A small one: the distance piece on a leg pivot. An M3 stud stands out of a 1.5 mm aluminium plate and carries a 3 × 8 × 4 mm ball bearing, clamped by a lock nut. Measured along the stud from the plate's outer face, the bearing's inner ring has to start at 1.9 mm; that centres the bearing in the arm around it.

The inner ring is 4.6 mm across at its face. Around it, shields reach out to 6.8 mm diameter, set back 0.3 mm from the face, and then comes the outer ring. Both turn and must not be touched. The nut pulls with about 600 N, all of it through your part, and the plate yields at 193 MPa. Each robot has twelve such pivots and we build one robot a year.

This part works purely in compression, so what counts is its length, square ends and enough area on the soft plate. I make it a plain ring: 5 mm outside, 3.2 mm bore, 1.9 mm long.

With that section it presses on 11.6 mm² of aluminium, 600 / 11.6 = 52 MPa against a yield of 193. At the bearing end the 4.6 mm ring face limits contact to 8.6 mm², or 70 MPa, which brass carries. The outside is large enough to cover the whole ring face. It overlaps the set-back shields by only 0.2 mm a side, without touching them, and ends 0.9 mm short of the outer ring. The bore slips freely over the stud.

Free-cutting brass rod suits it: drill, part off, then face to length. The facing cut matters because any error in length moves the bearing within its arm.

CAD program (FreeCAD, mm):

```python
"""Pivot spacer."""

import FreeCAD as App
import Part
from FreeCAD import Vector

HORN_TOP = 16.6
M3_CLOSE = 3.2
SHEET = 1.5
SPAN = 48  # between the arms
ARM_T = 3
EAR_Y = HORN_TOP - SPAN / 2
POST_L = 27.5
PLATE_Y = EAR_Y + POST_L  # inner face of a back plate
BEARING_W = 4
SPACER_D = 5
BEARING_Y = (SPAN + ARM_T - BEARING_W) / 2
SPACER_L = BEARING_Y - PLATE_Y - SHEET

spacer = Part.makeCylinder(SPACER_D / 2, SPACER_L)
hole = Part.makeCylinder(M3_CLOSE / 2, SPACER_L + 2, Vector(0, 0, -1))

result = spacer.cut(hole)
Part.show(result)
```
